One panel closes the rear of a hospital robot's steel frame, 7 mm behind the skirt's face, and carries the devices there; 200 a year. Measured inward from that face, sideways (y, to the right as seen from outside) and up from the floor (z), it joins 30 mm tubes at y ±157 (top z 263, ends 15 in), side ledges 160 in and struts at y ±74, z 50; M4 screws come at z 266 (21 in, y 0 and ±185; 130 in, y ±269) and at (±141,125) and (±110,115), M5 screws at 133 in, y ±181 and 113 in, y ±161, the latter over 11 mm holes in the tubes. Through it look a Ø60 isolator (-188,196), a 46 mm square socket (0,178), a 24×8 port (0,222), an 18×8 lamp (0,239) and Ø20 sonar pairs, pitch 32, at (±110,185), held by M3 screws 38, 31, 19 and 15 to each side and, for the sonars, 10 above and below; the status lamps' lead passes at (205,245); Ø16 buttons stand 28 in at y -100 and -128, casters sweep to 11.7 in below z 157, and a 190×28 bumper at z 52 takes 600 N.

Ledge and device panel are one 3 mm S235 sheet, laser-cut and bent once. That puts all openings in one cutting program, and the ledge lies directly on the tubes for welding.

Openings are 0.2 to 1 mm larger all round than the devices. The M4 and M5 places get countersunk seats for rivet nuts, as 3 mm of steel holds too little thread.

Below z 156 the panel steps in and tapers to 224 mm at its foot. At full width it would stand less than 2 mm from the swinging casters. The foot still backs the whole bumper, and its corners are rounded to 5 mm. The cut edges are broken by 0.3 mm in a deburring machine, while the sheet is still flat: left sharp, they could cut a hand that reaches under the skirt, and the paint would be thin on them. The model still shows them sharp, so the drawing must call for the break.

A window of 180 × 62 mm leaves a strip 43 mm high behind the bumper. With 600 N spread over 190 mm and struts at ±74 mm, the moment is 8 N m; over 64.5 mm³ that is about 123 MPa, half the yield point.

The model, in build123d:

```python
"""Rear panel."""

from build123d import *

BASE_L, BASE_W, CORNER_R = 890, 580, 45
SKIN = 3  # ABS and acrylic sheet
SKIRT_TOP = 269
DOCK_SCREWS = [(s * y, z) for s in (1, -1) for y, z in ((141, 125), (110, 115))]
BAND_SCREW_IN = 21  # from the outer face
CORNER_SCREW_X = 315
END_SCREWS_Y = (-185, 0, 185)
BAND_WALL_IN = 85
BUTTONS = [(-28, -100), (-28, -128)]
BUTTON_D = 16
SONAR_D, SONAR_PITCH, SONAR_SCREWS = 20, 32, [(0, -10), (0, 10)]
END_SONARS = [(-110, 185), (110, 185)]
ISOLATOR_AT, ISOLATOR_D, ISOLATOR_SCREWS = (-188, 196), 60, [(-38, 0), (38, 0)]
CHARGE_AT, CHARGE_W, CHARGE_SCREWS = (0, 178), 46, [(-31, 0), (31, 0)]
SERVICE_AT, SERVICE_PORT, SERVICE_SCREWS = (0, 222), (24, 8), [(-19, 0), (19, 0)]
CHARGE_LAMP_AT, CHARGE_LAMP, CHARGE_LAMP_SCREWS = (0, 239), (18, 8), [(-15, 0), (15, 0)]
LAMP_LEAD_AT = (205, 245)
TUBE = 30
PLATE = 3  # steel sheet, bent at a radius of one thickness
EDGE_BREAK = 0.3  # on the cut edges, which a hand meets under the skirt; deburred on the flat sheet, and not modelled
LEDGE_TOP = SKIRT_TOP - SKIN
RAIL_TOP = LEDGE_TOP - PLATE
RAIL_Y = 157
CROSS_L = 2 * RAIL_Y - TUBE
PANEL_IN = 7  # outer face of the device panels, from the skirt's outer face
LEDGE_IN = PANEL_IN + 2 * PLATE
LEDGE_SPLIT_X = 285
PANEL_Y, PANEL_KNEE, PANEL_FOOT, PANEL_HEM_R = 235, (196, 156), (112, 38), 5
PANEL_WINDOW, PANEL_WINDOW_Z = (180, 62), 112
SCANNER_X = 378
SCANNER_Y = 227
BRACKET_SCREWS = [(-79, -14), (-79, 14)]
CLEARANCE = {3: 3.4, 4: 4.5, 5: 5.5, 6: 6.6, 8: 9, 10: 11}
RIVET_NUT_HOLE = {4: 6, 5: 7}
RIVET_NUT_SINK = 0.75


def around(centre, offsets):
    return [(centre[0] + u, centre[1] + v) for u, v in offsets]


def holes(diameter, points, plane=Plane.XY, depth=None):
    """Holes in the piece that is being built, square to the plane; through all, or so deep to each side of it."""
    with Locations(*[plane.location * Pos(*p) for p in points]):
        Hole(diameter / 2, depth)


def rivet_holes(d, points, plane):
    """Countersunk seats for rivet nuts, in the wall whose face lies in the plane."""
    radius = RIVET_NUT_HOLE[d] / 2
    with Locations(*[plane.location * Pos(*p) for p in points]):
        CounterSinkHole(radius, radius + RIVET_NUT_SINK, PLATE, counter_sink_angle=90)


def folded(points, thickness, plane, radius=None):
    """The section of a bent sheet along its middle line; the inside radius is one thickness unless given."""
    with BuildSketch(plane) as section:
        with BuildLine():
            FilletPolyline(*points, radius=(radius or thickness) + thickness / 2)
        trace(line_width=thickness)
    return section.sketch


def corner(sx, sy):
    """A corner bracket's place on the ledge, with its x pointing out along the diagonal."""
    return Plane((sx * SCANNER_X, sy * SCANNER_Y, LEDGE_TOP), x_dir=(sx, sy, 0), z_dir=(0, 0, 1)).location


def bracket_screws(sx, sy):
    return [tuple((corner(sx, sy) * Pos(*p)).position)[:2] for p in BRACKET_SCREWS]


def device_flange(width, bottom):
    """A flange that is bent down from a ledge, PANEL_IN behind the skirt's face at x = 0."""
    middle, top = -PANEL_IN - PLATE / 2, LEDGE_TOP - PLATE / 2
    with BuildPart() as flange:
        extrude(folded([(-LEDGE_IN - 10, top), (middle, top), (middle, bottom)], PLATE, Plane.XZ), amount=width / 2, both=True)
    return flange.part


def sonar_cutouts(places):
    with BuildSketch() as cutouts:
        with Locations(*places):
            with GridLocations(SONAR_PITCH, 0, 2, 1):
                Circle(SONAR_D / 2 + 0.5)
            with Locations(*SONAR_SCREWS):
                Circle(CLEARANCE[3] / 2)
    return cutouts.sketch


END_LEDGE_NUTS = [(-BAND_SCREW_IN, y) for y in END_SCREWS_Y] + [(CORNER_SCREW_X - BASE_L / 2, s * (BASE_W / 2 - BAND_SCREW_IN)) for s in (1, -1)]
END_BRACKET_NUTS = [(x - BASE_L / 2, y) for s in (1, -1) for x, y in bracket_screws(1, s)]


def end_panel(cutouts, nuts):
    """The ledge across one end, with the device panel bent down from it."""
    depth, half = BASE_L / 2 - LEDGE_SPLIT_X, BASE_W / 2 - LEDGE_IN
    with BuildPart() as panel:
        with BuildSketch(Plane.XY.offset(RAIL_TOP)) as ledge:
            Polygon((-depth, -half), (-LEDGE_IN, -half), (-LEDGE_IN, half), (-depth, half), align=None)
            fillet(ledge.vertices().group_by(Axis.X)[-1], CORNER_R - LEDGE_IN)
            with Locations((-depth, 0)):
                RectangleRounded(2 * (depth - BAND_WALL_IN), CROSS_L - 4, 10, mode=Mode.SUBTRACT)
        extrude(amount=PLATE)
        add(device_flange(2 * PANEL_Y, PANEL_FOOT[1]))
        with BuildSketch(Plane.YZ):
            Polygon(PANEL_FOOT, (PANEL_Y, PANEL_FOOT[1]), (PANEL_Y, PANEL_KNEE[1]), PANEL_KNEE, align=None)
            mirror(about=Plane.YZ)
            add(sonar_cutouts(END_SONARS))
            add(cutouts)
        extrude(amount=-LEDGE_IN, mode=Mode.SUBTRACT)
        hem = (PANEL_FOOT, PANEL_KNEE, (PANEL_Y, PANEL_KNEE[1]))
        fillet([e for e in panel.edges().filter_by(Axis.X) if (round(abs(e.center().Y)), round(e.center().Z)) in hem], PANEL_HEM_R)
        rivet_holes(4, nuts, Plane.YZ.offset(-PANEL_IN))
        rivet_holes(4, END_LEDGE_NUTS, Plane.XY.offset(LEDGE_TOP))
        rivet_holes(5, END_BRACKET_NUTS, Plane.XY.offset(LEDGE_TOP))
    return panel.part


def rear_openings():
    """What shows through the rear panel and the rear skirt."""
    with BuildSketch() as openings:
        with Locations(ISOLATOR_AT):
            Circle(ISOLATOR_D / 2 + 1)
        with Locations(CHARGE_AT):
            RectangleRounded(CHARGE_W + 2, CHARGE_W + 2, 9)
        with Locations(SERVICE_AT):
            SlotOverall(SERVICE_PORT[0] + 2, SERVICE_PORT[1] + 2)
        with Locations(CHARGE_LAMP_AT):
            SlotOverall(CHARGE_LAMP[0] + 2, CHARGE_LAMP[1] + 2)
    return openings.sketch


REAR_SCREWS = around(ISOLATOR_AT, ISOLATOR_SCREWS) + around(CHARGE_AT, CHARGE_SCREWS) + around(SERVICE_AT, SERVICE_SCREWS) + around(CHARGE_LAMP_AT, CHARGE_LAMP_SCREWS)

with BuildSketch() as cutouts:
    add(rear_openings())
    with Locations(*REAR_SCREWS):
        Circle(CLEARANCE[3] / 2)
    with Locations(LAMP_LEAD_AT):
        Circle(5)
    with Locations((0, PANEL_WINDOW_Z)):
        RectangleRounded(*PANEL_WINDOW, 12)
with BuildPart() as panel:
    add(end_panel(cutouts.sketch, DOCK_SCREWS))
    holes(BUTTON_D + 0.4, BUTTONS)

result = panel.part
```
